Two arms that carry a camera head are tilted by this cross shaft; 30 are needed a year. From its middle, bearings of 25 mm bore start at ±101 mm, with rubber lip seals outside them, and rain reaches the ends. The arms' inner faces are at ±118 mm. Each has a 25 mm seat 3 mm deep, with six M3 screws and two 2.5 mm dowels on a 19 mm circle. A worm wheel with a 28 mm bore and a 6 mm keyway lies between -71.5 and -46.5 mm. A cable of 4.5 mm comes from between the housing's walls, at ±84 mm, and must leave through a 10 mm hole in the left (+) arm while the shaft swings 120°. The wheel holds up to 54 Nm, shared by both arms.

Water and a rubbing seal meet at the journals, so the shaft is stainless 303, which needs no coating there and turns easily. It is turned from both ends and ground between centres, so that both journals share one axis.

It is 242 mm long and reaches 3 mm into each arm. The middle is 28 mm in diameter and steps down to 25 mm at ±101 mm; the steps locate the bearings.

The cable runs in a 10 mm bore from the left end only. It enters by a slot 8 mm wide and 34 mm long, centred at 58 mm, clear of wheel and bearing. The cable bends over the slot's edges as the shaft swings, and would chafe on sharp ones, of only 73° at the outside: they are rounded to 1 mm, both outside and where the slot meets the bore. For this the slot is 2 mm narrower than the bore, which runs 3 mm past it; a slot wider than the bore would leave ledges too narrow for the radius. The slot opens the section, but with walls of 9 mm half the torque, 27 Nm, gives only about 20 MPa of shear.

The key seat is 20 mm long and 3.5 mm deep. At 54 Nm its flank bears about 79 MPa. Threads and dowel holes in both ends take the arms.

The part in CadQuery (millimetres):

```python
"""Tilt shaft. z runs along it from its middle, positive to the left, and y is up; the head's cable enters by the slot and leaves by the left end"""

import math
import cadquery as cq

SIDES = (1, -1)  # left, right
PITCH = {3: 0.5, 4: 0.7, 5: 0.8, 6: 1, 8: 1.25}
LEAD_IN, PRESS = 0.5, 0.02  # chamfer of fitting edges; how much smaller a hole is than what is pressed into it
SEAT = 0.01
KEY, KEY_DEPTH = (6, 20), 3.5  # DIN 6885 A 6 x 6 x 20
CHEEK_X = 84
TILT_BEARING = (25, 37, 7)
TILT_BEARING_X = 101
TILT_SHAFT_D, TILT_BORE, CABLE_SLOT_X = 28, 10, 58
SLOT_EDGE_R = 1  # the cable bends over the slot's edges
ARM_X = 118
ARM_PILOT = 3
ARM_CIRCLE = 19
WORM_HEIGHT = 19
TILT_WORM_X = WORM_HEIGHT - CHEEK_X
TILT_HUB_L = 12


def polar(r, degrees):
    return r * math.cos(math.radians(degrees)), r * math.sin(math.radians(degrees))


def drill(d, depth, side, spots):
    """Holes into the shaft's end on the given side."""
    return cq.Workplane("XY", origin=(0, 0, side * end)).pushPoints(spots).circle(d / 2).extrude(-side * depth)


def key_seat(key, depth, z):
    """A slot along the shaft, sunk from its top."""
    top = cq.Plane(origin=(0, TILT_SHAFT_D / 2, z), xDir=(0, 0, 1), normal=(0, 1, 0))
    return cq.Workplane(top).slot2D(key[1], key[0]).extrude(-depth)


def is_rim(edge):
    middle = edge.positionAt(0.5)
    return abs(middle.z - CABLE_SLOT_X) < 18 and not 6 < math.hypot(middle.x, middle.y) < 13


ARM_SCREWS, ARM_DOWELS = (45, 90, 135, 225, 270, 315), (0, 180)

end, seat, r, c = ARM_X + ARM_PILOT, (TILT_BEARING[0] + SEAT) / 2, TILT_SHAFT_D / 2 - 0.01, LEAD_IN
half = [(0, end), (seat - c, end), (seat, end - c), (seat, TILT_BEARING_X), (r - c, TILT_BEARING_X), (r, TILT_BEARING_X - c)]
part = (
    cq.Workplane("XZ")
    .polyline(half + [(radius, -z) for radius, z in reversed(half)])
    .close()
    .revolve(360, (0, 0), (0, 1))
    .cut(drill(TILT_BORE, end - CABLE_SLOT_X + 20, 1, [(0, 0)]))
    .cut(key_seat((TILT_BORE - 2, 34), TILT_SHAFT_D / 2, CABLE_SLOT_X))  # narrower than the bore, so that no ledge is left beside it
)
# The slot's rims, outside and in the bore, without the edges that run down its walls
part = part.edges().filter(is_rim).fillet(SLOT_EDGE_R)
part = part.cut(key_seat(KEY, KEY_DEPTH, TILT_WORM_X + TILT_HUB_L / 2))

screws = [polar(ARM_CIRCLE / 2, angle) for angle in ARM_SCREWS]
dowels = [polar(ARM_CIRCLE / 2, angle) for angle in ARM_DOWELS]
for side in SIDES:
    # Blind threads, with the core hole two pitches deeper
    part = part.cut(drill(3, 10, side, screws))
    part = part.cut(drill(3 - PITCH[3], 10 + 2 * PITCH[3], side, screws))
    part = part.cut(drill(2.5 - PRESS, 8, side, dowels))

result = part
```
